Ten bearing rollers, 2 mm diameter and 1.8 mm long, have to stay evenly spaced and alternately tilted by 90° while they roll between two V-grooves. Design what holds them. They should also stay in place while the row is handled at assembly.

Origin: middle of the row. The two races' faces lie 0.5 mm either side of it, and their 90° grooves face each other. Above, the body is at 3.5 mm; below, a moving floor is at 3.0 mm. The row travels 7.5 mm each way along a groove 49 mm long.

Metal stoppers close the groove ends, but they only come to within 0.3 mm of the centre plane on either side. If the row creeps, a stopper pushes it back with 14 N. Lithium grease, 0 to 60 °C, speeds to 250 mm/s. Two per slide, 3,000 a year.

Tilted pockets with snap lips would be slow to machine, so this is an acetal moulding. Acetal is springy enough for the lips and slides well on greased steel.

A fin 0.8 mm thick fits the 1 mm gap between the races. Alone it would overlap a stopper by only 0.1 mm. A spine 1.6 mm thick therefore runs into both grooves, with 0.15 mm of clearance to the flanks, and gives each stopper 0.5 mm to push on.

The pockets are 2.1 mm across, alternately tilted. Each has a 1.9 mm mouth, so a 2 mm roller snaps in and stays. At a pitch of 3.1 mm there is 1 mm of plastic between pockets.

The length is 32.4 mm, with 1.2 mm of solid material at each end. With 15 mm of travel it uses 47.4 mm of the 49 mm groove. The 5.2 mm height clears the floor by 0.4 mm.

CAD program (CadQuery, mm):

```python
"""Roller cage, drawn lying flat: x runs along the row, y is up in the slide, and z crosses the gap between the races."""

import math
import cadquery as cq

ROLLER_PITCH = 3.1
ROLLERS = 10
STOPPER_R = 0.5
CAGE_L, CAGE_W, CAGE_T = 32.4, 5.2, 0.8                 # the cage's fin, in the gap between the races
SPINE_W, SPINE_T = 1.7, 1.6                             # its spine, in the grooves; the stoppers meet its solid ends
POCKET_D, POCKET_L, POCKET_MOUTH = 2.1, 2, 1.9          # each roller snaps past two lips into a seat at its own tilt
ROLLER_ROW = [((k - (ROLLERS - 1) / 2) * ROLLER_PITCH, 45 * (-1) ** k) for k in range(ROLLERS)]     # place and tilt: neighbours lie crossed

fin = cq.Workplane("XY").box(CAGE_L, CAGE_W, CAGE_T).edges("|Z").fillet(STOPPER_R)
spine = (
    cq.Workplane("YZ")
    .polygon(4, SPINE_W * math.sqrt(2))
    .extrude(CAGE_L / 2, both=True)
    .intersect(cq.Workplane("XY").box(CAGE_L, CAGE_W, SPINE_T))
)
cage = fin.union(spine)

pocket = (
    cq.Workplane("XY")
    .box(POCKET_MOUTH, CAGE_W, POCKET_L)
    .union(cq.Workplane("XY").circle(POCKET_D / 2).extrude(POCKET_L / 2, both=True))
)
for x, tilt in ROLLER_ROW:
    cage = cage.cut(pocket.rotate((0, 0, 0), (1, 0, 0), -tilt).translate((x, 0, 0)))

result = cage
```
